Two AA cells lie side by side in a hand transmitter, pointing opposite ways. At one end of their bay a contact must join the plus of one to the minus of the other; 200,000 a year, 20 mA.

Origin: on the end wall, on the axis of the cell whose minus end is here; y is up towards the bay's closed roof. The other cell's axis is 14.7 mm to the side. The roof's inner face is at y = 7.55 and the roof is 1.4 thick. Above the origin, against the end wall, it has a slot 3.5 wide and 0.6 deep. The side walls are 7.5 mm outside the two axes.

A coil spring, 5.2 mm outside and 4.3 mm inside, is soldered on at the origin and has to be centred. It presses with about 4 N. The other cell's plus nub bears directly on the contact. The contact is pushed in from the open side and must stay when the cells are out.

A flat strip with one fold does the job, so I stamp it from 0.4 mm DC01 and nickel-plate it, for clean contact and easy soldering.

The plate is 27.4 mm wide, which leaves 1.15 mm to each side wall. Two pips, 14.7 mm apart and 0.5 mm high, are pressed into it. Each is 3 mm across at the top and 4 mm at its foot. One sits inside the spring's 4.3 mm bore and centres it for soldering; the other meets the plus nub.

A 3.4 mm wide tag rises from the top edge through the roof's slot. The plate's shoulders stop against the roof, and the tag is then folded over the outside with a 0.3 mm inner radius. The roof is held between shoulders and tag, so the contact needs no screw or glue. The corners are rounded, by 1 mm at the lower edge and the tag's end.

The part in build123d (millimetres):

```python
"""Transmitter bridge contact."""

import math
from build123d import *

DRAFT = 0.6  # degrees, on hidden walls, ribs and posts
AAA, AA = (10.3, 44.3, 3), (14.3, 50.3, 2)
BAY_WALL, DOOR_T, CELL_GAP = 1.4, 1.3, 0.4
CONTACT_T, CONTACT_PIP_H, CONTACT_DROP = 0.4, 0.5, 3.7
CONTACT_PIP_D = {AAA: 2, AA: 3}  # a pip meets a cell's plus nub, or centres a spring
TAG_W, TAG_L, TAG_R, TAG_HOLE, TAG_HOLE_AT = 3.4, 3.6, 0.3, 1.5, 1.9  # beyond the fold
CELL_SPRING_L = 3.9


def slope(height, degrees=DRAFT):
    return abs(height) * math.tan(math.radians(degrees))


def post(x, y, z, d, draft=DRAFT):
    """A round post or hole of diameter d at z[0], narrowing toward z[1]; a negative draft widens it."""
    at, high = Plane((x, y, z[0]), z_dir=(0, 0, z[1] - z[0])), abs(z[1] - z[0])
    if not draft:
        return Solid.make_cylinder(d / 2, high, at)
    return Solid.make_cone(d / 2, d / 2 - slope(high, abs(draft)) * math.copysign(1, draft), high, at)


def slab(outline, y):
    """An outline of (x, z) or (x, z, corner radius), drawn out along y."""
    face = Face(Wire.make_polygon([(p[0], y[0], p[1]) for p in outline]))
    for x, z, r in (p for p in outline if len(p) == 3):
        face = face.fillet_2d(r, [face.vertices().sort_by_distance((x, y[0], z))[0]])
    return Solid.extrude(face, (0, y[1] - y[0], 0))


def bay(cell):
    """Half length and half width inside, height of the cells' axes and of the roof, and each cell's y."""
    d, length, count = cell
    pitch, axis = d + CELL_GAP, DOOR_T + CELL_GAP + d / 2
    half = (length + 2 * CONTACT_T + CONTACT_PIP_H + CELL_SPRING_L) / 2
    return half, count * pitch / 2 + 0.15, axis, axis + d / 2 + CELL_GAP, [(k - (count - 1) / 2) * pitch for k in range(count)]


TAG_FOLD = math.pi / 2 * (TAG_R + CONTACT_T / 2)


def fold_line(cell):
    """How far above the cell's axis the tag is folded over the bay's roof."""
    _, _, axis, roof, _ = bay(cell)
    return roof - axis + BAY_WALL - TAG_R + 0.02


def contact_outline(cell, bridge):
    """In the flat, about the pip under the tag: (x, y) or (x, y, corner radius)."""
    _, _, axis, roof, ys = bay(cell)
    pitch, top, w, tip = ys[1] - ys[0], roof - axis, TAG_W / 2, fold_line(cell) + TAG_FOLD + TAG_L
    right = pitch / 2 - 1
    left = -right - pitch * bridge
    return [(left, -CONTACT_DROP, 1), (right, -CONTACT_DROP, 1), (right, top, 0.5), (w, top), (w, tip, 1), (-w, tip, 1), (-w, top), (left, top, 0.5)]


def contact_marks(cell, bridge):
    """The pips, and the tag's hole."""
    ys = bay(cell)[-1]
    return [(-k * (ys[1] - ys[0]), 0) for k in range(1 + bridge)], (0, fold_line(cell) + TAG_FOLD + TAG_HOLE_AT)


def flat_contact(cell, bridge):
    pips, hole = contact_marks(cell, bridge)
    with BuildPart() as plate:
        add(Rot(-90, 0, 0) * slab(contact_outline(cell, bridge), (-CONTACT_T, 0)))
        add([post(x, y, (CONTACT_T + CONTACT_PIP_H, CONTACT_T), CONTACT_PIP_D[cell], -45) for x, y in pips])
        add([post(x, y, (CONTACT_PIP_H, 0), CONTACT_PIP_D[cell], -45) for x, y in pips], mode=Mode.SUBTRACT)
        add(post(*hole, (0, CONTACT_T), TAG_HOLE, 0), mode=Mode.SUBTRACT)
    return plate.part


def folded(cell):
    """Carries the tag from the flat to where it lies on the roof."""
    return Pos(0, fold_line(cell) + TAG_R, CONTACT_T + TAG_R) * Rot(90, 0, 0) * Pos(0, -fold_line(cell) - TAG_FOLD, -CONTACT_T)


cell = AA
bridge = True

flat, y = flat_contact(cell, bridge), fold_line(cell)
with BuildPart() as plate:
    add(flat)
    split(bisect_by=Plane.XZ.offset(-y))
    revolve(plate.faces().sort_by(Axis.Y)[-1], Axis((0, y, CONTACT_T + TAG_R), (1, 0, 0)), 90)
    add(folded(cell) * flat.split(Plane.XZ.offset(-y - TAG_FOLD), Keep.BOTTOM))

result = plate.part
```
